The moving plate of a spring-applied brake is yours. Z = 0 is the magnet's pole face, angles run from +X, and 20,000 are needed a year.

The magnet is 64 mm across. Its poles cover radii 8.7 to 16.5 and 25 to 32, and it pulls the plate in by 0.2 mm, driving about 0.37 mWb through it while the gap is still open. Six springs at radius 28.5, from 30 degrees every 60, push it off with 14 N each onto a friction ring of radius 21 to 25.

The plate passes 0.7 N m to three fixed posts, 5.8 mm thick, at radius 28.5 and 49, 169 and 289 degrees. Three screw heads of 5.5 mm stand at the same radius at 71, 191 and 311 degrees, 3 mm high. A hub of 17.6 mm turns in the middle. Outside radius 25, a way 20.6 mm wide along +X must stay free for plugs.

This plate carries flux, slides, and rubs, so I want plain soft steel with two flat faces. DC01 is blanked in a progressive die, ground on both sides to 2.8 mm and phosphated. At the inner pole's edge the flux crosses 2π × 16.5 × 2.8 = 290 mm², which makes 0.37 mWb about 1.3 T, short of saturation.

Three notches slide on the posts. They are 5.95 mm wide, shaved to size, so the play is 0.15 mm. Each takes 0.7 / 3 / 0.0285 = 8 N. The three notches for the screw heads are the same, which makes the outline symmetrical about X: the plate can go in either way up.

All six end at radius 25.2, just outside the friction ring, which therefore runs on an unbroken face. The plug way is cut out down to radius 25 for the same reason. A 19.2 mm bore clears the hub by 0.8 mm.

CAD program (FreeCAD, mm):

```python
"""Brake armature."""

import math
import FreeCAD as App
import Part
from FreeCAD import Vector

BRAKE_D = 64
COIL_ROOM_R1 = 25
BRAKE_BOLT_R = 28.5
BRAKE_MOUNT_ANGLE = 71
SPACER_ANGLE = 49
CHANNEL_W = 20.6  # through the outer pole and the armature, for both sockets
ARMATURE_T = 2.8
ARMATURE_BORE = 19.2
NOTCH_PLAY = 0.15
NOTCH_RELIEF = 0.3
SPACER_D = 5.8


def spaced(count, first=0):
    return [first + k * 360 / count for k in range(count)]


BRAKE_MOUNT_ANGLES = spaced(3, BRAKE_MOUNT_ANGLE)
SPACER_ANGLES = spaced(3, SPACER_ANGLE)


def open_slot(x, bottom, w):
    """A slot along +x, out over the rim; its round end runs from x at the sides to bottom in the middle."""
    low, high = Vector(x, -w / 2, 0), Vector(x, w / 2, 0)
    end = Part.Arc(high, Vector(bottom, 0, 0), low).toShape()
    sides = Part.makePolygon([low, Vector(BRAKE_D, -w / 2, 0), Vector(BRAKE_D, w / 2, 0), high])
    return Part.Face(Part.Wire([end] + sides.Edges))


def channel():
    """What the way for the two sockets takes out of a disc of the brake."""
    return open_slot(math.sqrt(COIL_ROOM_R1**2 - (CHANNEL_W / 2) ** 2), COIL_ROOM_R1, CHANNEL_W)


def on_rim(solid, d):
    """The corners that cuts leave on a disc's rim."""
    return [
        e
        for e in solid.Edges
        if e.BoundBox.ZLength > 1 and abs(math.hypot(e.CenterOfMass.x, e.CenterOfMass.y) - d / 2) < 0.01
    ]


NOTCH_ANGLES, NOTCH_W = SPACER_ANGLES + BRAKE_MOUNT_ANGLES, SPACER_D + NOTCH_PLAY


def armature_face():
    """Three notches slide on the spacers, three like them clear the mounting screws, so that either face may lie on the poles."""
    disc = Part.Face(Part.Wire(Part.makeCircle(BRAKE_D / 2)))
    x = BRAKE_BOLT_R - NOTCH_RELIEF
    notch = open_slot(x, x - NOTCH_W / 2, NOTCH_W)
    face = disc.cut(channel())
    for a in NOTCH_ANGLES:
        face = face.cut(notch.rotated(Vector(0, 0, 0), Vector(0, 0, 1), a))
    return face.Faces[0]


armature = armature_face().extrude(Vector(0, 0, ARMATURE_T))
armature = armature.makeFillet(1.5, on_rim(armature, BRAKE_D))

result = armature.cut(Part.makeCylinder(ARMATURE_BORE / 2, ARMATURE_T))
Part.show(result)
```
